Two parallel cross rails carry a small robot arm inside a kiosk's welded frame. Design the rail. The datum is its mid-length and its top face.

- It is welded between the facing sides of two 40 mm square tubes, 1,387 mm apart.
- The arm's base plate lies on the top face. Two vertical M8 bolts hold it at ±90 mm on the centre line; each runs in a steel sleeve of 12 mm outside diameter that is welded into the rail.
- On the front one of the pair, two lift frames are screwed to the front face with M5 at ±365 and ±421 mm, 20 mm below the top.
- Load for each rail: 65 N down and, at the arm's peak, 40 Nm of twist about the rail's length. The arm must not sway visibly.
- Dry, indoors.
- 240 needed a year.

Twist decides the section. The 40 Nm enters near the middle and leaves at both ends, 20 Nm each way. In a closed 40 × 40 × 2 tube that gives 20,000 / (2 × 38² × 2) = 3.5 MPa of shear, and about 0.08° over the 603 mm from bolt to end. An open channel of the same sheet would turn several hundred times as far. The tube also matches the side tubes, so its ends weld flush.

S235 tube is sawn to 1,387 mm and drilled in a jig. Two 12.1 mm holes run right through for the sleeves, which keep the M8 bolts from crushing the thin walls. The front wall has four 7 mm holes, countersunk to 8 mm, for flush M5 rivet nuts, because 2 mm of steel holds too few threads.

Both rails of the pair are drilled alike. The rear one does not use its front holes, but one jig and one stock item serve both places.

CAD program (build123d, mm):

```python
"""Arm rail. x = 0 is its mid-length; z = 0 is the tube's centre line, 20 mm below the top face. The front face looks toward -y."""

import math
from collections import namedtuple
from functools import cache
from build123d import *

Y = Vector(0, 1, 0)
Z = Vector(0, 0, 1)
SIDES = (-1, 1)
DRILL_POINT = 0.5 / math.tan(math.radians(59))
Bore = namedtuple("Bore", "at along d depth tap tap_depth sink ream fine", defaults=(0, 0, 0, 0, 0))


def drilled(points, along, d, depth):
    return [Bore(Vector(p), along, d, depth) for p in points]


def facing(points, way):
    """Places at these points, each with its z along the given way."""
    return [Plane(origin=p, z_dir=way).location for p in points]


def lathe(profile):
    """A solid of revolution about z, from (radius, z) corners."""
    with BuildPart() as turned:
        with BuildSketch(Plane.XZ):
            Polygon(*profile, align=None)
        revolve(axis=Axis.Z)
    return turned.part


@cache
def drill_shape(d, depth, tap, tap_depth, sink, ream):
    r, start = (tap or ream or d) / 2, -1 if sink else 0
    mouth = [(sink / 2 - start, start), (r, sink / 2 - r)] if sink else [(r, 0)]
    step = [(r, tap_depth), (d / 2, tap_depth)] if tap else []
    return lathe([(0, start), *mouth, *step, ((ream or d) / 2, depth), (0, depth + d * DRILL_POINT)])


def drill(bores):
    """Cuts these holes in the part that is being built."""
    add([facing([b.at], b.along)[0] * drill_shape(*b[2:-1]) for b in bores], mode=Mode.SUBTRACT)


WIDTH = 1470
SHEET = 1.5
BAY_X = 393
TUBE = 40
TUBE_WALL = 2
POST_X = WIDTH / 2 - SHEET - TUBE / 2
SPAN = 2 * POST_X - TUBE
SLEEVE_TUBE = (12, 1.5)                                     # welded through a rail, so that a bolt clamps solid steel
ARM_BOLT_X = 90
AXIS_SCREW_X = 28
RIVET_NUT = (7, 8, 11)


def in_tube(points, along):
    return [Bore(Vector(p) - along * TUBE / 2, along, RIVET_NUT[0], 2 * TUBE_WALL, sink=RIVET_NUT[1]) for p in points]


def along_x(xs):
    return [(x, 0, 0) for x in xs]


def about_bays(offset):
    return [bay * BAY_X + s * offset for bay in SIDES for s in SIDES]


ARM_RAIL_HOLES = in_tube(along_x(about_bays(AXIS_SCREW_X)), Y) + drilled([(s * ARM_BOLT_X, 0, TUBE / 2) for s in SIDES], -Z, SLEEVE_TUBE[0] + 0.1, TUBE + 1)


def square_tube(plane, length, holes, size=(TUBE, TUBE, TUBE_WALL)):
    width, height, wall = size
    with BuildPart() as tube:
        with BuildSketch(plane):
            RectangleRounded(width, height, 2 * wall)
            RectangleRounded(width - 2 * wall, height - 2 * wall, wall, mode=Mode.SUBTRACT)
        extrude(amount=length)
        drill(holes)
    return tube.part


length = SPAN
holes = ARM_RAIL_HOLES

result = square_tube(Plane.YZ.offset(-length / 2), length, holes)
```
